The lifting head of a pipe crawler has a wire pocket in each side. Your cover closes it and also carries a pivot stud. One design should serve both sides.

Coordinates (y, z) in mm are from the middle of the camera socket's mouth, y to the rear and z up. The head's edge runs (63, −32), (63, −8), (69, −2), (69, 29.5); a lamp lies above. A step at y = 29.5 bounds the cover in front. The pocket spans y 47 to 63.3 and z −28 to 27.3.

The head has M3 threads in raised lands at (37, −27), (40, 15) and (64, 6), and 3 mm dowels at (33.5, 17) and (43, −21). A soft gasket lies round the lands. The head's side face is 4 mm above them.

The stud has an 8 mm spigot at (57, 21), over the pocket; it is knurled, and pressed in wet with sealant. It takes 100 N sideways, 21 mm outside the head's face. Water pressure is 1 bar. 400 a year.

The stud makes this more than a lid. Its 100 N at 21 mm gives 2.1 N m, and a soft gasket cannot hold the plate in place. The screws pull the cover onto the hard lands, and two dowels take the side load, since the 3.4 mm screw holes leave play. One dowel has a round hole. The other has a slot 3.6 by 3.02 mm that points to the first, so a small error in spacing does not jam the cover.

The plate is 4 mm thick. That brings it flush with the head's side and gives the spigot 4 mm of reamed hole.

The outline mostly follows the head's rear edge and stops 0.3 mm short of the front step. All holes go straight through, so the plate can be turned over for the other side. 6061 matches the head. A laser cuts the outline; the stud and dowel holes are reamed and the slot milled in one set-up.

CAD program (FreeCAD, mm):

```python
"""Head cover. x and y are the head's y and z; z runs through the plate's thickness."""

import math
import FreeCAD as App
import Part
from FreeCAD import Vector

CLEAR = {1.6: 1.8, 2: 2.4, 3: 3.4, 4: 4.5, 5: 5.5, 6: 6.6}  # ISO 273 clearance holes
DOWEL_SLOT = (3.6, 3.02)  # the second dowel of a pair lies in a slot that points to the first
REAR_EYE = (57, 21)
HEAD_BELLY = -32
COVER_Y = 29.5
COVER_T = 4
COVER_SCREWS, COVER_DOWELS = [(37, -27), (40, 15), (64, 6)], [(33.5, 17), (43, -21)]


def outline(corners):
    """A polygon; a third number rounds that corner."""
    points, bends = [Vector(*c[:2]) for c in corners], []
    for k, (c, p) in enumerate(zip(corners, points)):
        if len(c) == 2:
            bends.append([p])
            continue
        a = (points[k - 1] - p).normalize()
        b = (points[(k + 1) % len(points)] - p).normalize()
        half = a.getAngle(b) / 2
        reach = c[2] / math.tan(half)
        middle = p + (a + b).normalize() * (c[2] / math.sin(half) - c[2])
        bends.append([p + a * reach, middle, p + b * reach])
    edges = []
    for a, b in zip(bends, bends[1:] + bends[:1]):
        if len(a) > 1:
            edges.append(Part.Arc(*a).toShape())
        edges.append(Part.LineSegment(a[-1], b[0]).toShape())
    return Part.Face(Part.Wire(edges))


def holes(points, d, depth):
    return [Part.makeCylinder(d / 2, depth, Vector(*p)) for p in points]


def slot(length, width, at=(0, 0), angle=0):
    r = width / 2
    h = length / 2 - r
    face = Part.Face(Part.Wire([
        Part.LineSegment(Vector(-h, -r, 0), Vector(h, -r, 0)).toShape(),
        Part.Arc(Vector(h, -r, 0), Vector(h + r, 0, 0), Vector(h, r, 0)).toShape(),
        Part.LineSegment(Vector(h, r, 0), Vector(-h, r, 0)).toShape(),
        Part.Arc(Vector(-h, r, 0), Vector(-h - r, 0, 0), Vector(-h, -r, 0)).toShape(),
    ]))
    face.Placement = App.Placement(Vector(*at), App.Rotation(Vector(0, 0, 1), angle))
    return face


def dowel_seats(pair, depth):
    """A reamed hole for the first 3 mm dowel, and a slot for the second."""
    (u0, v0), (u1, v1) = pair
    angle = math.degrees(math.atan2(v1 - v0, u1 - u0))
    return holes(pair[:1], 3, depth) + [slot(*DOWEL_SLOT, pair[1], angle).extrude(Vector(0, 0, depth))]


def head_corners(front, top):
    return [(front, HEAD_BELLY), (63, HEAD_BELLY), (63, -8, 3.2), (69, -2), (69, top - 4), (65, top), (front, top)]


plate = outline(head_corners(COVER_Y + 0.3, 29.5)).extrude(Vector(0, 0, COVER_T))
cuts = holes(COVER_SCREWS, CLEAR[3], COVER_T)
cuts += holes([REAR_EYE], 8, COVER_T)
cuts += dowel_seats(COVER_DOWELS, COVER_T)

result = plate.cut(cuts)
Part.show(result)
```
